Design the vessel that catches the juice in a fruit press. It stands loose on the base, holds the basket and is lifted out at every filling.

Datum: the base's seat, on the axis.
- Seat: flat from 92.6 to 97 mm radius, with a 2 mm lip outside that crests at 103 mm. Inside, the base rises to a flat at +9 mm, 145 mm across, through radii of 20 and 7 mm. It can carry your whole floor.
- Basket: 190 mm outside, 0.8 mm wall, 228 mm high, open at both ends. You must centre it.
- Spout: a stainless tube, 18 mm outside and 16 mm bore, fixed to you with its axis at +17 mm. No more than 100 ml may stay behind.
- You pass between columns 240 mm apart.

Pulp presses the floor with 4.5 kN, 11 kN at worst. Fruit acid, washing, bare hands. 10,000 a year.

The base carries the floor, so the pot only has to hold juice: 0.6 mm stainless steel 304 is enough, if the floor follows the base. Its middle is raised 9 mm to match, with 0.5 mm of play in radius.

That leaves a gutter round the edge. The spout's sill is at 9 mm and the raised floor's top at 9.6 mm, so the pulp lies above the juice and about 70 ml stays behind. The gutter's flat, from 93 to 96 mm radius, centres the basket within about 1 mm.

The wall is 204 mm across, which leaves 6.4 mm round the basket for juice to run down, and 198 mm high. The rim is rolled to 220 mm with its cut edge inside, safe for hands and 20 mm narrower than the opening.

It is drawn in stages with an anneal. A 3 mm collar is drawn out of the wall for the spout, so that the tube slides in and is welded round the collar's edge, outside the pot.

The part in CadQuery (millimetres):

```python
"""Pot. A collar for the spout is drawn out of the wall, on +x."""

from math import acos, cos, degrees, hypot, radians, sin
import cadquery as cq

RISE_R = 73
RISE_H = 9
RISE_CREST = 20
RISE_HOLLOW = 7
POT_D, POT_H, POT_CORNER = 204, 198, 6
RIM_D, RIM_FLARE, RIM_CURL_R = 220, 3, 2.5
RIM_CURL = 270  # the cut edge is rolled in, away from the fingers
SPOUT_H = 17
COLLAR_L, COLLAR_BEND = 3, 1  # drawn out of the pot's wall
POT_T = 0.6
COLLAR_BORE = 18.1


def on_arc(centre, radius, angle):
    """The point at an angle, clockwise from the top of a circle."""
    a = radians(angle)
    return (centre[0] + radius * sin(a), centre[1] + radius * cos(a))


def pot_shell(curl=RIM_CURL):
    """The drawn pot, its rim rolled through curl degrees."""
    wall = POT_D / 2
    angle = degrees(acos(1 - RISE_H / (RISE_CREST + RISE_HOLLOW)))
    crest = (RISE_R, RISE_H - RISE_CREST)
    gutter = RISE_R + (RISE_CREST + RISE_HOLLOW) * sin(radians(angle))
    side_top = POT_H - POT_T - RIM_FLARE
    roll = (RIM_D / 2 - RIM_CURL_R, POT_H - RIM_CURL_R)
    roll_in = RIM_CURL_R - POT_T
    return (
        cq.Workplane("XZ")
        # inside of the pot, from the middle to the rim
        .moveTo(0, RISE_H + POT_T)
        .lineTo(RISE_R, RISE_H + POT_T)
        .tangentArcPoint(on_arc(crest, RISE_CREST + POT_T, angle), relative=False)
        .tangentArcPoint((gutter, POT_T), relative=False)
        .lineTo(wall - POT_CORNER, POT_T)
        .tangentArcPoint((wall - POT_T, POT_CORNER), relative=False)
        .lineTo(wall - POT_T, side_top)
        .tangentArcPoint((wall + RIM_FLARE, POT_H), relative=False)
        .lineTo(roll[0], POT_H)
        .threePointArc(on_arc(roll, RIM_CURL_R, curl / 2), on_arc(roll, RIM_CURL_R, curl))
        # outside of the pot, back to the middle
        .lineTo(*on_arc(roll, roll_in, curl))
        .threePointArc(on_arc(roll, roll_in, curl / 2), on_arc(roll, roll_in, 0))
        .lineTo(wall + RIM_FLARE, POT_H - POT_T)
        .tangentArcPoint((wall, side_top), relative=False)
        .lineTo(wall, POT_CORNER)
        .tangentArcPoint((wall - POT_CORNER, 0), relative=False)
        .lineTo(gutter, 0)
        .tangentArcPoint(on_arc(crest, RISE_CREST, angle), relative=False)
        .tangentArcPoint((RISE_R, RISE_H), relative=False)
        .lineTo(0, RISE_H)
        .close()
        .revolve(360, (0, 0, 0), (0, 1, 0))
    )


mouth = cq.Plane(origin=(POT_D / 2 + COLLAR_L, 0, SPOUT_H), xDir=(0, 0, 1), normal=(1, 0, 0))
collar = cq.Workplane(mouth).circle(COLLAR_BORE / 2 + POT_T).extrude(-COLLAR_L - POT_T)
bore = cq.Workplane(mouth).circle(COLLAR_BORE / 2).extrude(-2 * COLLAR_L)

pot = pot_shell().union(collar).edges("%BSPLINE").fillet(COLLAR_BEND)
pot = (
    pot.cut(bore)
    # the edge of the bore on the inside of the wall
    .edges("%BSPLINE")
    .filter(
        lambda e: hypot(e.startPoint().y, e.startPoint().z - SPOUT_H)
        < COLLAR_BORE / 2 + POT_T / 2
    )
    .fillet(COLLAR_BEND + POT_T)
)

result = pot
```
